- One of the two long members in the frame of a driverless pallet carrier. It spans 1,250 mm between rear wheels and front axle.
- Datum: mid-length, on the member's centreline, at its top face.
- Its ends meet 10 mm end plates at ±988.
- Five cross members, 60 wide and 80 high with tops flush, end 30 inside the centreline at -760, -440, 310, 542.5 and 757.5.
- Side skin: M5 screws from above, 15 outside the centreline, at 0, ±480 and ±880.
- Floor covers: M5 screws from above, 15 inside the centreline, at ±165, ±323, ±653, ±822 and ±942.
- A rocking axle beam comes to rest against the underside, 80 below the top.
- Worst load on one member: 4.5 kN down at -870 and 5.4 kN down at 870, while the wheels hold it up at -600 and 650.
- Indoors, damp at times. 80 a year.

The loads beyond the wheels bend the member between them, with 4.5 kN × 0.27 = 1.2 kN m. A 60 × 80 box with 5 mm walls has a section modulus near 25,000 mm³ where a screw hole weakens it, so it sees about 50 MPa. S355 takes that with a wide margin. The box is as high as the cross members, which gives them a full face to weld to and the axle beam a flat stop.

The 5 mm wall also gives an M5 thread six turns, so no nuts are needed inside a closed tube. The 15 holes lie 15 mm each side of the centreline, on the flat between the rounded corners.

The tube is sawn to 1,976 mm. Welding pulls a frame out of true, so the holes are drilled and tapped afterwards from a template. The pattern is the same from either end, so one rail serves both sides.

The model, in FreeCAD:

```python
"""Side rail. It runs along z, with y up and x outward; the origin is at mid-length in the middle of the section, 40 below the top face."""

import FreeCAD as App
import Part
from FreeCAD import Vector

HALF_LENGTH = 1000
SKIN = 2
SIDE_SCREW_Y = (-880, -480, 0, 480, 880)
RIM_SCREW_X = 565
COVER_GAP = 2
MID_COVER, MID_COVER_SCREW = 486, 165
END_COVER_Y = 851
NOTCH_L = 62
CORNER_SCREWS = 120
CORNER_Y = END_COVER_Y + NOTCH_L / 2
COVER_SCREW_X = 535
TUBE_W = 60
TUBE_H = 80
RAIL_WALL = 5
PLATE = 10
FRAME_END = HALF_LENGTH - SKIN - PLATE  # inner face of the end plates
RAIL_X = 550
BACK = Vector(0, -1, 0)
SIDES = (1, -1)


def rounded_bar(w, h, r, half_length):
    bar = Part.makeBox(w, h, 2 * half_length, Vector(-w / 2, -h / 2, -half_length))
    corners = [e for e in bar.Edges if e.BoundBox.ZLength > half_length]
    return bar.makeFillet(r, corners)


def box_section(w, h, wall, half_length):
    outer = rounded_bar(w, h, 2 * wall, half_length)
    inner = rounded_bar(w - 2 * wall, h - 2 * wall, wall, half_length)
    return outer.cut(inner)


def drill(shape, d, depth, starts, way):
    return shape.cut([Part.makeCylinder(d / 2, depth, p, way) for p in starts])


MID_COVER_Y = [i * (MID_COVER + COVER_GAP) for i in (-1, 0, 1)]
COVER_SCREW_Y = [y + s * MID_COVER_SCREW for y in MID_COVER_Y for s in SIDES] + [s * CORNER_Y + k * CORNER_SCREWS / 2 for s in SIDES for k in SIDES]

rail = box_section(TUBE_W, TUBE_H, RAIL_WALL, FRAME_END)
rail = drill(rail, 5, 2 * RAIL_WALL, [Vector(RIM_SCREW_X - RAIL_X, TUBE_H / 2, y) for y in SIDE_SCREW_Y], BACK)
rail = drill(rail, 5, 2 * RAIL_WALL, [Vector(COVER_SCREW_X - RAIL_X, TUBE_H / 2, y) for y in COVER_SCREW_Y], BACK)

result = rail
Part.show(result)
```
